- Wheel body between hub and rubber tyre on an indoor guided vehicle; 400 a year.
- Datum: the hub's face, outboard positive.
- Hub: flange 100 across and 12 thick, behind the datum. A spigot of 39.96 stands 3 proud, with eight M8 threads round it on a circle of 82.
- Tyre: bonded on, bore 130, from -17 to +28.
- A press-in cap closes the middle from outside: head 35 across and 11 high, spigot 25.07 across and 8 long.
- Load: up to 550 N on the wheel on a level floor, and 51 N m of peak drive torque.
- Nothing may stand out past the tyre's outer face, and the screws must be reachable from outside.

All the working surfaces are round about one axis, so the rim is turned from a 6061-T6 slug and only the screw holes are milled.

The hub's face lies 17 inside the tyre's inner edge. A 13 mm web stands on it, with a dish of 119 on either side, 17 deep behind and 15 in front. The rear dish swallows the hub's flange with 9.5 to spare all round; the front one keeps cap and screws inside the tyre. A ring 5.5 thick is left under the rubber, and 4 mm fillets join it to the web.

A 40 mm bore, 4 deep, centres the rim on the spigot without bottoming. The M8 heads sink into counterbores 8.5 deep, over 4.5 of metal. Peak torque asks 51 / 0.041 / 8 = 155 N of each screw position, which friction under the clamped face carries easily.

The cap is pressed into a plain 25 mm bore. Clear anodising protects the bare faces.

The model, in CadQuery:

```python
"""Rim. z = 0 is the tyre's inner edge and z points outboard; the hub's face, the datum, lies at z = 17."""

import cadquery as cq

CLEAR = {2.5: 2.9, 3: 3.4, 4: 4.5, 5: 5.5, 6: 6.6, 8: 9}
LEAD_IN = 0.5

TYRE_W = 45
RIM_D = 130
DISH_D = 119
DISH_DEEP = 15
WHEEL_PCD = 82
WHEEL_CBORE = (14, 8.5)
DISH_R = 4
RIM_WEB = 13
CAP_SEAT = 25
RIM_BACK = TYRE_W - DISH_DEEP - RIM_WEB
SEAL_BORE = 40
SPIGOT_H = 3
RIM_CHAMFER = 1.5


def make_rim():
    face = TYRE_W - DISH_DEEP
    rim_r, dish_r = RIM_D / 2, DISH_D / 2
    cap_r, seal_r = CAP_SEAT / 2, SEAL_BORE / 2
    seal_floor = RIM_BACK + SPIGOT_H + 1
    return (
        cq.Workplane("XZ")
        # cap seat, with its lead-in
        .moveTo(cap_r, seal_floor)
        .lineTo(cap_r, face - LEAD_IN)
        .lineTo(cap_r + LEAD_IN, face)
        # outboard dish
        .lineTo(dish_r - DISH_R, face)
        .tangentArcPoint((dish_r, face + DISH_R), relative=False)
        .lineTo(dish_r, TYRE_W - RIM_CHAMFER)
        .lineTo(dish_r + RIM_CHAMFER, TYRE_W)
        # tyre seat
        .lineTo(rim_r, TYRE_W)
        .lineTo(rim_r, 0)
        # inboard dish
        .lineTo(dish_r + RIM_CHAMFER, 0)
        .lineTo(dish_r, RIM_CHAMFER)
        .lineTo(dish_r, RIM_BACK - DISH_R)
        .tangentArcPoint((dish_r - DISH_R, RIM_BACK), relative=False)
        # seal bore, with its lead-in
        .lineTo(seal_r + LEAD_IN, RIM_BACK)
        .lineTo(seal_r, RIM_BACK + LEAD_IN)
        .lineTo(seal_r, seal_floor)
        .close()
        .revolve(360, (0, 0), (0, 1))
        # wheel screws
        .copyWorkplane(cq.Workplane("XY", origin=(0, 0, face)))
        .polarArray(WHEEL_PCD / 2, 0, 360, 8)
        .cboreHole(CLEAR[8], *WHEEL_CBORE)
    )


result = make_rim()
```
